This floating piston sets pressure by its weight: effective area 1 cm², running on gas alone in a carbide cylinder of 11.285 mm bore, 36 mm long. A 2 mm plastic ring covers each end of the cylinder. The piston needs 4 mm of travel between its stops. Depths run from its upper end.

- **Upper end:** a stop with an M8 x 1 stud 10 mm long.
- **Lower end:** a carrier with an 8 mm bore pushes up against a shoulder at 60 mm with up to 25 N. Its 19 mm cup reaches up round the piston to 44 mm, where its rim is the lower stop. Weights nest from 70 mm on, so end before that.
- **Below, on the axis:** a stem with a 5.97 mm shank and an M5 end 7 mm long. Side knocks on it must not bend the thread.

The mass may be 32 g at most; the carrier is trimmed to make up the total. No gas may pass through the piston. 200 a year.

The running length follows from the stack: 36 mm of cylinder, two 2 mm rings and 4 mm of travel make 44 mm. Its diameter is 11.283 mm, which leaves a 1 µm radial gap.

It must wear as little as its carbide partner allows, so I use 440C. It is turned with its threads cut first, then the running length is hardened to 58 HRC, ground and lapped to its own cylinder.

Solid from the top, it would weigh about 43 g. A 7 mm hole, 41 mm deep, brings it to about 29 g. Some 6.7 mm of solid metal remains between that hole and the stem's socket, so no gas gets through.

Below the running length a 9.5 mm neck ends in the shoulder at 60 mm, where 25 N gives about 1.2 MPa. A 7.97 mm spigot enters the carrier and ends at 69.5 mm. The stem's shank sits 10 mm deep in a close 6 mm bore, which takes the bending before the M5 thread.

The model, in CadQuery:

```python
"""Piston."""

import cadquery as cq
from math import copysign, pi, radians, sqrt, tan


class Thread:
    def __init__(self, d, pitch, start, end):
        self.d, self.pitch, self.start, self.end = d, pitch, start, end


POINT = tan(radians(20)) / 2  # length of a 140 degree drill point, in diameters
BREAK = 0.5  # fillet radius at the neck's root
SLIP = 0.03  # play of a pilot in its bore
CYLINDER_L = 36
THRUST_T = 2
AREA = 100
GAP = 0.001
TRAVEL = 4
PISTON_D = 2 * sqrt(AREA / pi) - GAP
LAPPED_BREAK = 0.3  # chamfers of the pair
PISTON_L, PISTON_HOLLOW, PISTON_TAP = CYLINDER_L + 2 * THRUST_T + TRAVEL, -41, Thread(8, 1, 0, -11.5)
CARRIER_L, CARRIER_CUP, CARRIER_BORE = 28, (19, 16), 8
NECK_D, NECK_SHOULDER, NECK_END = 9.5, -PISTON_L - CARRIER_CUP[1], 2.5 - PISTON_L - CARRIER_L
STEM_D = 6
STEM_PILOT = 10
NECK_TAP = Thread(5, 0.8, NECK_END + STEM_PILOT, NECK_END + STEM_PILOT + 8.5)


def core(thread):
    return round(thread.d - thread.pitch, 1)


def past(thread, pitches):
    """The z that lies so many pitches beyond a thread's end."""
    return thread.end + pitches * copysign(thread.pitch, thread.end - thread.start)


def drilled(d, start, end):
    """The space a drill clears along the z axis, with its point beyond the end."""
    tip = end + copysign(POINT * d, end - start)
    return (
        cq.Workplane("XZ")
        .polyline([(0, start), (d / 2, start), (d / 2, end), (0, tip)])
        .close()
        .revolve(360, (0, 0), (0, 1))
    )


piston = (
    cq.Workplane("XY")
    .circle(PISTON_D / 2)
    .extrude(-PISTON_L)
    .edges("%CIRCLE")
    .chamfer(LAPPED_BREAK)
)

# neck and carrier pilot
piston = (
    piston.faces("<Z").workplane()
    .circle(NECK_D / 2)
    .extrude(-PISTON_L - NECK_SHOULDER)
    .faces("<Z").workplane()
    .circle((CARRIER_BORE - SLIP) / 2)
    .extrude(NECK_SHOULDER - NECK_END)
    .faces("<Z").edges()
    .chamfer(LAPPED_BREAK)
)
piston = (
    piston.edges("%CIRCLE")
    .filter(lambda e: abs(e.radius() - NECK_D / 2) < 0.001 and abs(e.Center().z + PISTON_L) < 0.001)
    .fillet(BREAK)
)

# a close bore for the stem's plain end, which takes the bending, with the thread beyond it
piston = (
    piston.faces("<Z").workplane()
    .hole(STEM_D, STEM_PILOT)
    .faces("<Z").workplane()
    .hole(NECK_TAP.d, NECK_TAP.end - NECK_END)
    .cut(drilled(core(NECK_TAP), NECK_TAP.start, past(NECK_TAP, 1.6)))
)

# hollow, tapped at its mouth
piston = (
    piston.cut(drilled(core(PISTON_TAP), 0, PISTON_HOLLOW))
    .faces(">Z").workplane()
    .hole(PISTON_TAP.d, PISTON_TAP.start - PISTON_TAP.end)
)

result = piston
```
